- Job: carries the two rear lift columns of a driverless vehicle over its battery bay.
- Datum: vehicle centre, x toward the rear end.
- Rests on the upper edges of two 6 mm bulkheads, x 173 to 179 and 477 to 483. Nothing may support it between them, because the battery slides through below.
- Columns at (387, ±317): foot 116 mm square, four M8 on a 96 mm square, 60 mm spigot passing down into a gearbox.
- One column may press down with 6.7 kN, or with 5.5 kN while 560 N pulls its top, 344 mm up, toward the middle.
- M8 fixing points in the lower frame: (522, ±375) and (194, ±240). One 8 mm locating dowel at (501, 375). The front shelf, welded into the same upper frame, has the other at (-501, -375).
- Two 40 mm square posts are welded on top at (480, ±275).
- A cable trough is screwed on at (190, ±30); twin-cable clamps, screws 32 mm apart across, at (196, -176) and (496, -176).
- 40 a year, indoors.

The plate has to bridge 298 mm with a column standing on it. The stiff foot leaves 150 mm free on the inner side. Pulled toward the middle, the column loads that bulkhead with (5,500 × 90 + 560 × 344)/298 = 2,307 N, which bends the plate with 346 Nm. Across the 190 mm wide strip beside the central opening, 8 mm of S235 sees 346,000/2,027 = 171 MPa, under its 235 MPa yield.

It is laser-cut flat, 365 × 790 mm, with ears that reach out to the end fixings. The spigot holes are 61 mm, so the spigot passes freely and centres the gearbox, not the plate.

The four M8 holes to the lower frame are 11 mm, because two welded frames never match exactly. Position comes from the dowel hole, reamed together with the lower frame; the front shelf's dowel keeps the upper frame from turning about it. The trough's M5 holes are tapped in the plate; the clamps' holes are plain, for screws from below.

The part in FreeCAD (millimetres):

```python
"""Rear shelf."""

import FreeCAD as App
import Part
from FreeCAD import Vector

EYE_X = 539
ISOLATOR = (176, 363)
INLET = (-176, 300)
CLAMP_SCREWS = [(318, 216), (350, 216)]
RIB_T = 6
SHELF_T = 8
TUBE = 40
END_X = 477
REAR_RIB_X = -173
FRONT_RIB_X = 262
SHELF_Y = 395
TOP_CROSS_X = 480
CLEAT, CLEAT_HOLE = (55, 30, 25), EYE_X - TOP_CROSS_X - TUBE / 2
OUTER_CLEAT_Y = 375
INNER_CLEAT_Y = 240
MODULE_DOWEL = 8
MODULE_DOWEL_X = 18
LEAD_CLAMPS = [[(x, y) for x in (inner + 23, END_X + 19)] for inner, y in ((FRONT_RIB_X, ISOLATOR[0]), (-REAR_RIB_X, INLET[0]))]  # on each shelf: the isolator's and the inlet's leads
DOWEL_GRIP = 0.02
PAD_X = 387
PAD_Y = 317
FOOT_BOLTS = 96
FOOT_SPIGOT = 60
TROUGH_SCREW_X = (REAR_RIB_X - 17, FRONT_RIB_X + 20)
CLEAR = {3: 3.4, 4: 4.8, 5: 5.5, 6: 6.6, 8: 9}


def grid(pitch_x, pitch_y, at=(0, 0)):
    return sorted({(at[0] + i * pitch_x / 2, at[1] + j * pitch_y / 2) for i in (-1, 1) for j in (-1, 1)})


def outline(points, radius):
    wire = Part.makePolygon([Vector(x, y, 0) for x, y in points + points[:1]])
    solid = Part.Face(wire).extrude(Vector(0, 0, SHELF_T))
    upright = [e for e in solid.Edges if e.BoundBox.ZLength > SHELF_T / 2]
    return solid.makeFillet(radius, upright)


def window(a0, a1, b0, b1, radius):
    """A rectangle between two corners."""
    return outline([(a0, b0), (a1, b0), (a1, b1), (a0, b1)], radius)


def pierce(points, diameter):
    return [Part.makeCylinder(diameter / 2, SHELF_T, Vector(x, y, 0)) for x, y in points]


CLAMP_PITCH = CLAMP_SCREWS[1][0] - CLAMP_SCREWS[0][0]
LEAD_CLAMP_SCREWS = [[p for at in clamps for p in grid(0, CLAMP_PITCH, at)] for clamps in LEAD_CLAMPS]
SHELF_DOWEL = (END_X + RIB_T + MODULE_DOWEL_X, OUTER_CLEAT_Y)
inner_x = -REAR_RIB_X
trough_x = -TROUGH_SCREW_X[0]
clamp_screws = LEAD_CLAMP_SCREWS[1]

outer, ear = TOP_CROSS_X + TUBE / 2 + 8, END_X + RIB_T + CLEAT[0]
half = [(inner_x, SHELF_Y), (ear, SHELF_Y), (ear, OUTER_CLEAT_Y - 25), (outer, OUTER_CLEAT_Y - 50)]
plate = outline(half + [(x, -y) for x, y in reversed(half)], 6)

cuts = [window(inner_x + 45, END_X - 35, -205, 205, 25)]
for s in (-1, 1):
    cuts += pierce([(PAD_X, s * PAD_Y)], FOOT_SPIGOT + 1)
    cuts += pierce(grid(FOOT_BOLTS, FOOT_BOLTS, (PAD_X, s * PAD_Y)), CLEAR[8])
    cuts += pierce([(END_X + RIB_T + CLEAT_HOLE, s * OUTER_CLEAT_Y), (inner_x + RIB_T + CLEAT[1] / 2, s * INNER_CLEAT_Y)], 11)
cuts += pierce(grid(0, 60, (trough_x, 0)), 5)
cuts += pierce(clamp_screws, CLEAR[3])
cuts += pierce([SHELF_DOWEL], MODULE_DOWEL + DOWEL_GRIP)

result = plate.cut(cuts)
Part.show(result)
```
